- Keeps two ball bearings apart in the housing of a roll chuck.
- The bearings are sealed, 30 × 62 × 16 mm. Their outer rings stand still in a 62 mm bore, and their facing sides are 60 mm apart.
- A spindle turns inside, 30 mm thick, at up to 1,000 rpm.
- Sideways thrust from the roll goes from one outer ring to the other through this piece: at most 1,500 N.
- It must not touch the seals or the inner rings.
- It slides in and out by hand with the bearings.
- 80 a year.

The spacer may press on the outer rings only, so it is a thin sleeve that fills the outer edge of the bore. Its outside is 61.8 mm, 0.2 mm under the bore, and it slides in by hand. Its inside is 54 mm, which keeps it at the rims of the bearings and 12 mm clear of the spindle all round.

The narrowest section is at the ends, where 0.5 mm chamfers leave a ring from 55 to 60.8 mm. That is 527 mm², so 1,500 N gives under 3 MPa. Aluminium is ample and quick to cut.

It is turned from tube, parted off and faced to 60 mm. The faces must be parallel, or they would tilt the outer rings. It needs no coating inside the closed housing.

The part in CadQuery (millimetres):

```python
"""Bearing spacer."""

import cadquery as cq

EDGE = 0.5  # lead-in chamfer
CHUCK_BEARING = (30, 62, 16)
CHUCK_SPACER = 60

result = (
    cq.Workplane("XY")
    .circle((CHUCK_BEARING[1] - 0.2) / 2)
    .circle((CHUCK_BEARING[1] - 8) / 2)
    .extrude(CHUCK_SPACER)
    .faces("<Z or >Z")
    .edges()
    .chamfer(EDGE)
)
```
